A measuring module rides in a closed head at the tip of a 1.8 m robot boom, and this part is the head's lower half. Every gram here loads the wrist. Datum: centre of the boom's mounting plate, on its top face.
- Four M6 screws on a 94 mm circle, at 45° to x, hold this part to plate and boom.
- The module weighs 3.5 kg and is 340 × 220 mm, 80 high. Its M6 feet, at x ±105, y ±70, are screwed from below through the plate.
- Four ports of 30 mm point down past the feet by 26 mm, at x ±146, y 20 and 80.
- A lid covers the roof and both long sides. It is 390 long and 286 wide inside, with its roof 133 up. Its M4 screws enter the long sides at x −170, 0 and 170, 17 up, and are undone often.
- 400 a year.

The plate carries the module's weight, so this part only has to close the head and hold the lid. Sheet of 2 mm does that. In 5052-H32, which folds without cracking, it weighs about 1.1 kg; steel would add 2.1 kg at the boom's tip. Laser and press brake need no tools of their own.

The floor is 390 × 285 mm. At 286 mm it would leave the lid, 286 mm inside, no play, and the scatter of the folds would make it bind. The short ends fold up 131 mm, to 2 mm under the lid's roof, and close what it leaves open. At their bends they are only 275 mm wide. Straight up from there they would leave a slit of 5.5 mm at each corner, so above the bends they widen to 284 mm, which leaves 1 mm. The long sides need only a lip, 28 mm high, with three 5.4 mm holes each for clinch nuts: an M4 thread in 2 mm of aluminium would soon wear out.

The lips stop 3 mm short of the ends, and the ends widen only from 1 mm above their bends, so each fold is free and no corner is welded. This leaves a notch at the foot of each corner, 5.5 mm wide and 5 mm high. The ports pass holes of 32 mm, with 1 mm all round. Eight 6.6 mm holes take the screws of boom and feet. Cut edges are broken by 0.3 mm for the hands that reach in.

The part in CadQuery (millimetres):

```python
"""Head tray."""

import math
import cadquery as cq

EDGE_BREAK = 0.3
CLEAR = {3: 3.4, 4: 4.5, 5: 5.5, 6: 6.6, 8: 9, 10: 11, 12: 13.5, 16: 17.5, 20: 22}


def circle_of(pcd, count):
    """A bolt circle; it starts half a pitch off the plane's x."""
    angles = [math.radians((180 + 360 * k) / count) for k in range(count)]
    return [(pcd / 2 * math.cos(a), pcd / 2 * math.sin(a)) for a in angles]


def four(u, v):
    return [(u, v), (-u, v), (-u, -v), (u, -v)]


def break_edges(sheet, thick):
    """Breaks the cut edges of the sheet that is being built. It is too large to tumble, so they are brushed"""
    rims = sheet.faces().filter(lambda f: f.Area() < thick * f.outerWire().Length() / 2)
    # the edges across the thickness stay sharp
    return rims.edges().filter(lambda e: abs(e.Length() - thick) > 1e-3).chamfer(EDGE_BREAK)


HEAD_L, HEAD_W, HEAD_H, SHEET, BEND_R, TRAY_LIP, CLINCH_HOLE = 390, 290, 135, 2, 2, 28, 5.4
HEAD_SCREWS = circle_of(94, 4)
MODULE_FEET = four(105, 70)
MODULE_PORTS = [(146, 20), (-146, 20), (-146, 80), (146, 80)]
PORT_D = 30
LID_SCREWS_X, LID_SCREW_Z = (-170, 0, 170), 17
LID_PLAY = 1  # of the floor in the lid, both sides together
TRAY_W, TRAY_H = HEAD_W - 2 * SHEET - LID_PLAY, HEAD_H - SHEET - BEND_R
TRAY_END_W, TRAY_LIP_L = TRAY_W - 2 * (SHEET + BEND_R), HEAD_L - 2 * (SHEET + BEND_R)
TRAY_WIDE_W, TRAY_WIDE_Z = TRAY_W - 1, SHEET + BEND_R + 1  # the ends widen above their bends, to close the lid's corners
TRAY_HOLES = [(CLEAR[6], HEAD_SCREWS + MODULE_FEET), (PORT_D + 2, MODULE_PORTS)]


def channel(plane, width, height, length):
    """A sheet with both edges folded up, centred along its length."""
    a, b = width / 2, width / 2 - SHEET
    r = SHEET + BEND_R
    flat = a - r
    return (
        cq.Workplane(plane)
        .workplane(offset=-length / 2)
        .moveTo(-a, height)
        .lineTo(-a, r)
        .tangentArcPoint((-flat, 0), relative=False)
        .lineTo(flat, 0)
        .tangentArcPoint((a, r), relative=False)
        .lineTo(a, height)
        .lineTo(b, height)
        .lineTo(b, r)
        .tangentArcPoint((flat, SHEET), relative=False)
        .lineTo(-flat, SHEET)
        .tangentArcPoint((-b, r), relative=False)
        .lineTo(-b, height)
        .close()
        .extrude(length)
    )


ends = channel("XZ", HEAD_L, TRAY_H, TRAY_END_W - 2)
lips = channel("YZ", TRAY_W, TRAY_LIP, TRAY_LIP_L - 2)
wide_ends = (
    cq.Workplane("XY", origin=(0, 0, TRAY_WIDE_Z))
    .pushPoints([(way * (HEAD_L - SHEET) / 2, 0) for way in (-1, 1)])
    .box(SHEET, TRAY_WIDE_W, TRAY_H - TRAY_WIDE_Z, centered=(True, True, False))
)
tray = break_edges(ends.union(lips).union(wide_ends), SHEET)

for d, points in TRAY_HOLES:
    tray = tray.cut(cq.Workplane("XY").pushPoints(points).circle(d / 2).extrude(SHEET))

tray = tray.cut(
    cq.Workplane("XZ", origin=(0, HEAD_W / 2, 0))
    .pushPoints([(x, LID_SCREW_Z) for x in LID_SCREWS_X])
    .circle(CLINCH_HOLE / 2)
    .extrude(HEAD_W)
)

result = tray
```
